A sorting gate swings through 60° about an upright pin, and this is the pin. From top to bottom it passes through a cover sheet with a 4.2 mm hole, two plastic bushes of 4.05 mm bore in the gate, and then a deck and a flange with 4.3 mm holes. From the cover's top face to the flange's underside is 22 mm. Cover and deck, which support the pin, are 17.5 mm apart.

Workpieces and the gate's linkage load it sideways with about 15 N. It must go in from above after everything else is in place, stay in if the station is turned over, and come out with hand tools for repair. Under the flange a wall stands 7.5 mm from the pin's axis. Dry indoor air, pupils' hands, 600 a year.

Strength hardly matters here: 15 N in the middle of a 17.5 mm span gives 66 N mm, or about 11 MPa in a 4 mm pin. Fit and removal decide the shape. I turn it from 303, which cuts cleanly and doesn't rust from hands.

The shank is 3.98 mm, so it runs with 0.07 mm of play in the bushes. A head 6 mm across and 1 mm high rests on the cover and can't pass its 4.2 mm hole. At the other end a 3.2 mm groove takes a standard DIN 6799 clip. The groove begins 22.2 mm under the head, 0.2 mm more than the stack, so the clip snaps on without clamping the sheets.

The clip is 7 mm across and leaves 4 mm to the wall. Beyond the start of the groove the pin runs on for 2.2 mm, with a chamfered tip to find its way through three sheets and two bushes.

CAD program (FreeCAD, mm):

```python
"""Pivot pin."""

import FreeCAD as App
import Part
from FreeCAD import Vector

LEAD_IN = 0.3
SHEET = 1.5
CLIPS = {3.2: (7, 0.6), 5: (11, 0.7)}  # DIN 6799 by groove: outside, thickness
CLIP_PLAY = 0.05
PIVOT_D, PIVOT_HEAD_D, PIVOT_HEAD_H, PIVOT_TAIL, PIVOT_PLAY = 3.98, 6, 1, 2.2, 0.2
HOOD_TOP = 20.5
PIVOT_PIN = (PIVOT_D, PIVOT_HEAD_D, PIVOT_HEAD_H, HOOD_TOP + SHEET + PIVOT_PLAY, 3.2, PIVOT_TAIL)


def pin_profile(d, head_d, head_h, groove_at, groove, tail):
    """A headed pin that stands along +z from under its head, with a groove for a DIN 6799 clip."""
    r, c, past = d / 2, LEAD_IN, groove_at + CLIPS[groove][1] + CLIP_PLAY
    head = [(0, -head_h), (head_d / 2 - c, -head_h), (head_d / 2, c - head_h), (head_d / 2, 0), (r, 0)]
    return head + [(r, groove_at), (groove / 2, groove_at), (groove / 2, past), (r, past), (r, groove_at + tail - c), (r - c, groove_at + tail), (0, groove_at + tail)]


profile = pin_profile(*PIVOT_PIN)

points = [Vector(x, 0, z) for x, z in profile]
face = Part.Face(Part.makePolygon(points + points[:1]))
result = face.revolve(Vector(0, 0, 0), Vector(0, 0, 1), 360)
Part.show(result)
```
